A tracked robot carries its wheels on side beams that stand off from the hull. This part holds a beam at its distance from the hull wall.

- Hull's outer face to beam's inner face: 112 mm.
- The hull has a socket 16 mm in diameter and 5 mm deep; an M8 screw comes through it from inside, reaching 14 mm past the hull's outer face.
- The beam has a plain 9 mm hole on the same axis; its M8 screw reaches 15 mm past the beam.
- Worst load: one side's whole weight, 340 N, across the beam end.
- Mud and water outside.
- 40 a year.

This is a round bar loaded in bending, turned from aluminium 6061-T6 with a thread in each end. The body is 28 mm in diameter and 112 mm long between its faces. With 340 N at the far end the root sees 340 × 112 / 2,140 mm³ = 18 MPa, so the diameter serves mainly to give broad clamping faces.

At the hull end a 15.95 mm spigot, 4 mm long, finds the 16 mm socket. It stops 1 mm short of the socket's floor, so the shoulder seats first and sets the distance. The beam end is flat, because the plain hole there lets the beam settle into line.

Both M8 threads are 22 mm deep, which takes the 18 and 15 mm of screw with room left. The edges have 0.5 mm chamfers.

The part in CadQuery (millimetres):

```python
"""Beam spacer."""

import cadquery as cq

FIT = 0.05  # comes off every spigot, pilot and plain journal
LEAD = 0.5  # lead-in chamfer
PITCH = {3: 0.5, 4: 0.7, 5: 0.8, 6: 1, 8: 1.25, 10: 1.5, 12: 1.75}
CORE = {3: 2.5, 4: 3.3, 5: 4.2, 6: 5, 8: 6.8, 10: 8.5, 12: 10.2}
BEAM_X = 207
SPACER_D = 28
SPACER_SPIGOT_D = 16
SPIGOT_L = 4
HULL_X = 95


def tapped(d, depth):
    """A blind thread, drilled three pitches deeper."""
    core = CORE[d]
    drilled = depth + 3 * PITCH[d]
    return (
        cq.Workplane("XZ")
        .polyline([
            (0, 0),
            (d / 2, 0),
            (d / 2, -depth),
            (core / 2, -depth),
            (core / 2, -drilled),
            (0, -drilled - 0.3 * core),
        ])
        .close()
        .revolve(360, (0, 0), (0, 1))
    )


length, spigot = BEAM_X - HULL_X, (SPACER_SPIGOT_D - FIT) / 2
thread = tapped(8, 22)
spacer = (
    cq.Workplane("XY")
    .circle(SPACER_D / 2)
    .extrude(length)
    .edges("%CIRCLE")
    .chamfer(LEAD)
    .union(cq.Workplane("XY").circle(spigot).extrude(-SPIGOT_L))
    .faces("<Z")
    .edges()
    .chamfer(LEAD)
    .cut(thread.translate((0, 0, length)))
    .cut(thread.rotate((0, 0, 0), (1, 0, 0), 180).translate((0, 0, -SPIGOT_L)))
)

result = spacer
```
